The lifting carriage of a 1,400 kg stacker needs an upright back: it ties the carriage's roller plates together above the fork beam and keeps the load from leaning into the mast. Heights are from the floor with forks lowered, widths from the truck's centre line.

- Below: the fork beam, 40 mm thick, top edge at 245, its rear face flush with this part's.
- Behind: two roller plates, 15 thick and 103 deep, between 197 and 212 each side, from 80 up to 570, welded on.
- Between the roller plates: the chain bar that the carriage hangs from, 20 thick, from 255 up to 275, welded across the rear face.
- Each upper roller, at 515, pulls with 13.5 kN forward or back.
- Mast faces stand 3 mm behind, out to 322.
- At each side a 25 mm tube meets the edge square at width 325, height 478.
- Back the load up to 700 high, near 270 each side.
- Keep the lifted mass down.

Quantity: 150 a year, welded and painted.

With only 3 mm to the mast, nothing can stand out behind except the roller plates and the chain bar between them, so this is one flat plate. I take S355, 25 mm thick, the same as the side tubes' diameter, so they butt on its edges.

The roller's pull bends plate and roller plate together, most at the lower edge: 13.5 kN x 270 mm = 3.6 kN m. Counting only a 175 mm strip of the plate on each side, the joint section holds this at under 60 MPa.

Stress is low in the middle, so metal comes out there. A window 300 wide and 180 high saves about 10 kg, and its 30 mm corner radii spread the stress. The top dips to 590 between two horns that rise to 725 and back the load at the sides. The lower edge is straight and is welded to the beam. Laser cutting gives the whole outline in one pass.

CAD program (CadQuery, mm):

```python
"""Carriage plate."""

import cadquery as cq

BACK_T = 25
BACK_HALF = 325
BACK_TOP = 725
WING_TOP = 245

FRONT = "XZ"  # (x, z), offsets along -y

plate = (
    cq.Workplane(FRONT)
    .polyline([
        (BACK_HALF, WING_TOP),
        (BACK_HALF, BACK_TOP),
        (BACK_HALF - 100, BACK_TOP),
        (BACK_HALF - 130, 590),
        (-BACK_HALF + 130, 590),
        (-BACK_HALF + 100, BACK_TOP),
        (-BACK_HALF, BACK_TOP),
        (-BACK_HALF, WING_TOP),
    ])
    .close()
    .extrude(BACK_T)
    .edges("|Y").edges(">>Z[1]").fillet(30)
    .edges("|Y").edges(">Z").fillet(34)
)

window = (
    cq.Workplane(FRONT)
    .center(0, (320 + 500) / 2)
    .rect(2 * 150, 500 - 320)
    .extrude(BACK_T)
    .edges("|Y").fillet(30)
)

result = plate.cut(window)
```
